A thumb lever on the right flank of a window vacuum holds the foot of its water tank. Datum: the pivot pin's axis is x, z points up the lever, y outward from the unit's middle plane, in mm.

The 2 mm pin lies at y = 28, z = 0, between housing lugs 8 apart, centred on x = 0. The housing's face behind the lever is at y = 25 and ends at z = -10; below that the tank's bay is open. A torsion spring on the pin, 5.7 across and 4.5 wide, bears on that face and on the lever above the pin. It gives 115 N·mm at rest and 190 N·mm after 8°.

The tank's barb is 3 thick and spans y = 24.3 to 27.5, with its holding face centred on x = -1.9, z = -21.5. The end that leads on its return slopes inward at 25°, from y = 27.5 to 23.6. It pulls with up to 10 N toward (x, z) = (-0.8, -0.6), and returns the opposite way, when it should latch by itself. Thumb force is 15 N at most. 100,000 a year.

ABS, injection moulded, is stiff enough and takes a good visible surface. The lever is a plate 61 mm long and 3 mm thick over its finger pad. Two lugs inside the housing's pair carry the pin in a 2.2 mm hole, with the spring between them.

The hook reaches 2.9 mm behind the barb and clears it after about 8°. Pressed 21 mm above the pin, that takes 190 / 21 = 9 N against the spring. The barb rubs on the hook at the same arm: with a 10 N pull and a friction of 0.6 to 0.8, dry ABS on the ABS tank, that adds 6 to 8 N. The thumb then needs 15 to 17 N, so at full pull the limit of 15 N is missed. The spring must be a third weaker, with 77 N·mm at rest and 127 N·mm after 8°; the thumb then needs 12 to 14 N. It still keeps the hook shut, as the pull's 6 N down the lever, at most 3.4 mm inward of the pin, opens it with only 20 N·mm. At its root the hook is 2.6 x 6.5 mm, so 10 N at the tip gives 64 / 7.3 = 9 MPa. The returning barb pushes it aside with its sloping end, and a 45° lead-in on the hook helps where the barb comes in too far out.

A short rib below the pin rests on the housing and sets the closed position. Above, a fin stiffens the plate. Its edge slants by 12°, so it lands flat on the housing and ends the swing there.

The part in CadQuery (millimetres):

```python
"""Right tank lever."""

import math
import cadquery as cq


def frame(x, z, lean=0):
    """A place in the middle plane, its z leaning to the rear."""
    return cq.Location(cq.Vector(x, 0, z), cq.Vector(0, 1, 0), lean)


DRAFT = 0.6
PLAY = 0.1
FLOOR_SLOPE = 12
FLOOR = frame(-33.7, 29.2, -FLOOR_SLOPE)  # the floor of the tank's bay
LEVER_LEAN = 25
LEVER = frame(-12.3, 56.5, LEVER_LEAN)  # the tank levers' pivot; like FLOOR, it is placed on the unit's own axes and serves only to set the hook
LEDGE_Y, PIN_Y, LEVER_Y = 25, 28, 31
LEVER_SHAPE = [(-4.2, 29.5, 0.3), (3.2, 12, 3), (5, -20.5, 3), (-7.4, -32.8, 0.3)]  # clockwise (x, z, corner radius)
PIN_D = 2
LUG_X = 3.8
HOOK_X = 11.6
HOOK_Y = 24.6


def outline(corners, y, grow=0.0):
    """A closed wire through clockwise corners (x, z, radius), grown outward."""
    points = [cq.Vector(c[0], c[1], 0) for c in corners]
    bends = []
    for i, (p, corner) in enumerate(zip(points, corners)):
        a = (p - points[i - 1]).normalized()
        b = (points[(i + 1) % len(points)] - p).normalized()
        p = p + cq.Vector(-a.y - b.y, a.x + b.x, 0) * (grow / (1 + a.dot(b)))
        radius = max(corner[2] + grow, 0.25)
        run = radius * (a - b).Length / (a + b).Length
        start, end = p - a * run, p + b * run
        bends.append(((start.x, start.y), (end.x, end.y)))
    wire = cq.Workplane("XZ", origin=(0, y, 0)).moveTo(*bends[-1][1])
    for start, end in bends:
        wire = wire.lineTo(*start).tangentArcPoint(end, relative=False)
    return wire.close().val()


def stack(corners, stages):
    """An outline lofted through stages of (y, growth)."""
    return cq.Solid.makeLoft([outline(corners, y, grow) for y, grow in stages], True)


def make_right_lever():  # its hook holds the tank until the upper end is pressed
    lever = cq.Workplane(
        obj=stack(LEVER_SHAPE, [(LEVER_Y, 0), (LEVER_Y + 2, -2 * math.tan(math.radians(DRAFT)))])
    )
    lever = lever.union(cq.Workplane(obj=stack(LEVER_SHAPE, [(LEVER_Y + 2, -1.6), (LEVER_Y + 3, -2.8)])))  # finger pad

    inner = cq.Workplane("XZ", origin=(0, LEVER_Y, 0))
    lug_x = (2.4 + LUG_X) / 2
    for x in (-lug_x, lug_x):  # lugs
        lever = lever.union(
            inner.center(x, 0).rect(LUG_X - 2.4, 5.6).extrude(LEVER_Y - PIN_Y + 2.3, taper=DRAFT)
        )
    lever = lever.union(
        inner.center(-0.5, -8.5).rect(7, 1.4).extrude(LEVER_Y - LEDGE_Y, taper=DRAFT)
    )  # rests on the ledge
    lever = lever.union(
        cq.Workplane("YZ", origin=(-4, 0, 0))
        .polyline([(LEVER_Y + 1, 11.5), (27.45, 11.5), (30.1, 24), (LEVER_Y + 1, 24)])
        .close()
        .extrude(1.4)
    )  # stiffens it and stops it on the ledge

    lead_in = (
        cq.Workplane("XY")
        .polyline([(HOOK_X + 0.1, HOOK_Y - 1), (HOOK_X - 3.9, HOOK_Y + 3), (HOOK_X - 3.9, HOOK_Y - 1)])
        .close()
        .extrude(12)
    )
    hook = (
        inner.center(HOOK_X - 1.3, 6.25)
        .rect(2.6, 6.5)
        .extrude(LEVER_Y - HOOK_Y, taper=DRAFT)
        .cut(lead_in)
    )
    lever = lever.union(cq.Workplane(obj=hook.val().moved(LEVER.inverse * FLOOR)))

    pin = cq.Workplane("YZ", origin=(-8, PIN_Y, 0)).circle(PIN_D / 2 + PLAY).extrude(16)
    return lever.cut(pin)


result = make_right_lever()
```
